The working head of a glue robot is open below, and needs a floor that keeps hands and splashes out while a 15 mm shaft turns in it and moves up and down. With the shaft's axis as datum, the surrounding sheet cover's inner faces lie 33.8 mm to the left, 81.8 mm to the right and 39.8 mm ahead, with inside corners of 7.8 mm radius; the head's 12 mm back plate, 44 to 56 mm behind, has M4 threads in its lower edge, 50 mm behind, at 14 mm left and 24 and 62 mm right. Someone may push up on the front edge with 50 N, and the cover must still lift off upward without touching this piece's fixing; 300 a year.

Only the back plate may hold this floor, because the cover has to come off alone. The floor is therefore a cantilever, reaching 83.5 mm ahead of the back plate. In 5 mm 6061 a 50 N push at its front edge moves it about 0.1 mm (FL³/3EI over its 115 mm width). The three screws, 6 mm behind the edge it pivots on, then share 50 × 83.5/6 = 696 N, or 232 N each, which M4 carries easily.

The outline stays 0.3 mm inside the cover on three sides, with 7.5 mm front corners to suit the cover's bends. The shaft hole is 22 mm, which leaves 3.5 mm all round.

Being flat, the plate is laser-cut. The small screw holes are drilled, and tumbling takes off the edges that a hand meets.

The part in CadQuery (millimetres):

```python
"""Bottom plate."""

import cadquery as cq

HEAD_MID = 24
HEAD_W = 118
HEAD_FRONT = -41
HEAD_T = 1.2
HEAD_R = 9
HEAD_IN = HEAD_W - 2 * HEAD_T
BACK_FACE = 44
BACK_T = 12
BOTTOM_T = 5
BACK_MID = BACK_FACE + BACK_T / 2
EDGE_SCREWS = [HEAD_MID + k * 38 for k in (-1, 0, 1)]
CLEAR = {2.5: 2.9, 3: 3.4, 4: 4.5, 5: 5.5, 6: 6.6}


left, right, front, back = HEAD_MID - HEAD_IN / 2 + 0.3, HEAD_MID + HEAD_IN / 2 - 0.3, HEAD_FRONT + HEAD_T + 0.3, BACK_FACE + BACK_T
plate = (
    cq.Workplane("XY", origin=(left, front, 0))
    .box(right - left, back - front, BOTTOM_T, centered=False)
    .edges("|Z and <Y").fillet(HEAD_R - 1.5)
    .edges("|Z and >Y").fillet(1)
    .faces(">Z").workplane(origin=(0, 0, 0))
    .hole(22)
    .faces(">Z").workplane(origin=(0, 0, 0))
    .pushPoints([(x, BACK_MID) for x in EDGE_SCREWS])
    .hole(CLEAR[4])
)

result = plate
```
